This member closes the tail end of the flat frame under a shredder's cutting chamber; it meets two long members, 100 mm wide and 60 mm high, whose outer faces are 590 mm apart, and its outer 45 mm rests on a rail of the stand. On a line 41 mm in from its outer edge it holds four turned steel bosses, two threaded ones 211 mm and two for dowels 160 mm either side of the middle, each 23.9 mm in diameter for the top 6 mm and 31.9 mm below that, their tops level with the chamber's seat 58 mm above the stand. A jam can pull one threaded boss upward with 9.5 kN, and 120 frames are built a year.

Rectangular tube 100 x 60 x 8 mm in S235 matches the long members, and 45 degree mitres carry all walls round the corners. The tube starts 2 mm too high: its top is milled to 58 mm once the frame is welded, which takes out the distortion and leaves a 6 mm wall.

Each boss goes in from below, through a 32 mm hole in the bottom wall and a 24 mm hole in the top one. Its shoulder bears under the top wall, so the weld does not carry the pull alone: 9,500 N on 347 mm² is 27 MPa.

The upper holes are countersunk 6 mm deep. After milling, 4 mm of weld groove remains. A 4 mm hole in the inner side vents the tube during welding.

CAD program (CadQuery, mm):

```python
"""Base tail end. X runs along it, its outer edge lies toward -Y, and z = 0 is 30 mm above the stand."""

import cadquery as cq

DRIVE, TAIL = 1, -1  # the machine's ends, along this part's Y
REAR, FRONT = 1, -1  # the machine's sides; this part's X runs from one to the other
SIDES = (REAR, FRONT)
BASE_SECTION = (100, 60, 8, 12)  # hot finished, EN 10210
BASE_FACING = 2  # milled off the base's top once the whole stand is welded and relieved
BASE_L, BASE_W, BASE_X = 905, 590, 32.5
BOSS_NECK_D = 24
BOSS_D = 32
BOSS_BEVEL = 6
BASE_DOWEL_Y = 160  # two dowels locate each end of the chamber on the base
VENT_D = 4  # lets the air out of a tube that is welded shut
BASE_H = BASE_SECTION[1] - BASE_FACING
BASE_END_X = (BASE_L - BASE_SECTION[0]) / 2
END_FACE = {DRIVE: 450, TAIL: 395}
POCKET_Y = 211
SCREW_INSET = 16  # from the chamber's end face in to the line of the bosses

length = BASE_W
wide, high, wall, corner = BASE_SECTION
top = high / 2
hole_y = BASE_END_X + TAIL * BASE_X - END_FACE[TAIL] + SCREW_INSET
holes = [(side * x, hole_y) for side in SIDES for x in (POCKET_Y, BASE_DOWEL_Y)]

# A hollow section along X about the origin
bore = (
    cq.Workplane("XY")
    .box(length, wide - 2 * wall, high - 2 * wall)
    .edges("|X")
    .fillet(corner - wall)
)
tube = cq.Workplane("XY").box(length, wide, high).edges("|X").fillet(corner).cut(bore)

# Mitres shorten its +Y side; the top is milled to BASE_H
envelope = (
    cq.Workplane("XY", origin=(0, 0, -top))
    .polyline([
        (-length / 2, -wide / 2),
        (length / 2, -wide / 2),
        (length / 2 - wide, wide / 2),
        (-length / 2 + wide, wide / 2),
    ])
    .close()
    .extrude(BASE_H)
)

# A mitred rail is vented on its short side
vent = cq.Workplane("XZ").circle(VENT_D / 2).extrude(-wide)

# The bosses pass through the underside, their necks through countersunk holes in the top
bosses = cq.Workplane("XY").pushPoints(holes).circle(BOSS_D / 2).extrude(-top)

result = (
    tube.intersect(envelope)
    .cut(vent)
    .cut(bosses)
    .copyWorkplane(cq.Workplane("XY", origin=(0, 0, top)))
    .pushPoints(holes)
    .cskHole(BOSS_NECK_D, BOSS_NECK_D + 2 * BOSS_BEVEL, 90, depth=top)
)
```
